- Closes the right side of a machine cabinet and carries the air inlet's filter regulator.
- Opening: 480 mm wide between posts, 310 mm high between horizontal beams. The panel's face lies flush with the frame's outside.
- The beams have a slot for M6 nuts, 20 mm behind that outside face. Fixing points are 150 mm either side of the middle, top and bottom, reached from inside.
- All positions are from the opening's centre, seen from outside. The regulator's bracket is centred 165 mm left and 70 mm up, on two M4 screws 36 mm apart, one above the other.
- An 8 mm air tube passes in a bought grommet for a 16 mm hole, 205 mm left and 95 mm down.
- The cabinet holds 230 V equipment. The panel's earth lead ends on a bought M6 weld stud on its inside, 120 mm right and 60 mm up.
- Load: about 0.3 kg of regulator standing 50 mm out, and a hand on its knob.
- Dry hall; 100 a year.

The load is slight, so thin sheet will do if its edges are stiff: 1.2 mm DC01, cut by laser, folded and powder coated.

I fold only the top and bottom edges inward. These flanges do two jobs. They stiffen the long edges, and they lie against the beams to take the screws. At 30 mm deep they put the 6.6 mm holes on the slot line at 20 mm, with 10 mm left to the edge. No screw shows outside.

The panel is 309 mm high. At the opening's full 310 mm, the coat of about 0.1 mm a face would make it 0.2 mm too high, with nothing left for the folds' tolerance, and it would jam between the beams. At 309 mm it goes in with about 0.4 mm above and below, and the screws pull the flanges against the beams. It is 478 mm wide, which leaves 1 mm at each post. The upright edges stay flat, so there are no corners to close or weld.

The regulator gets two 4.5 mm holes and the grommet one of 16 mm, all cut in the same laser pass.

The coat would insulate the panel from the frame, so the earth stud is welded on before coating and masked, and its lead meets bare metal. The stud is a bought part and is not in the program.

The part in OpenSCAD (millimetres):

```openscad
// Right panel.

$fn = 96;
eps = 0.01;

// clearance holes, ISO 273 medium
CLEAR_4 = 4.5;
CLEAR_6 = 6.6;

PROFILE = 40;
POST = 80;
CAB_H = 390;
CAB_D = 640;
BAY_D = CAB_D - 2 * POST;
BAY_H = CAB_H - 2 * PROFILE;
SKIN = 1.2;  // doors and panels
SKIN_R = 1.5;
PANEL_D = 30;
PANEL_GAP = 0.5;  // above and below the panel, for its coat and the folds' tolerance
PANEL_SCREW_X = 150;
REGULATOR_AT = [-165, 0, 70];  // on the right panel
AIR_WAY_AT = [-205, 0, -95];
WALL_SCREW_Z = 18;

module rounded_rectangle(width, height, r) {
    offset(r = r)
        square([width - 2 * r, height - 2 * r], center = true);
}

// Section of a sheet folded to a U, its back on y = 0.
module channel(width, depth, t, r) {
    intersection() {
        translate([0, depth])
            difference() {
                rounded_rectangle(width, 2 * depth, r + t);
                rounded_rectangle(width - 2 * t, 2 * (depth - t), r);
            }
        translate([-width / 2 - 1, -1])
            square([width + 2, depth + 1]);
    }
}

module panel(width) {
    difference() {
        rotate([0, 90, 0])
            linear_extrude(height = width - 2, center = true)
                channel(BAY_H - 2 * PANEL_GAP, PANEL_D, SKIN, SKIN_R);
        for (x = [-PANEL_SCREW_X, PANEL_SCREW_X])
            translate([x, PROFILE / 2, 0])
                cylinder(d = CLEAR_6, h = BAY_H, center = true);
    }
}

// Hole through the back of the panel.
module skin_hole(at, d) {
    translate(at)
        rotate([-90, 0, 0])
            translate([0, 0, -eps])
                cylinder(d = d, h = SKIN + 2 * eps);
}

difference() {
    panel(BAY_D);
    for (z = [-WALL_SCREW_Z, WALL_SCREW_Z])
        skin_hole(REGULATOR_AT + [0, 0, z], CLEAR_4);
    skin_hole(AIR_WAY_AT, 16);
}
```
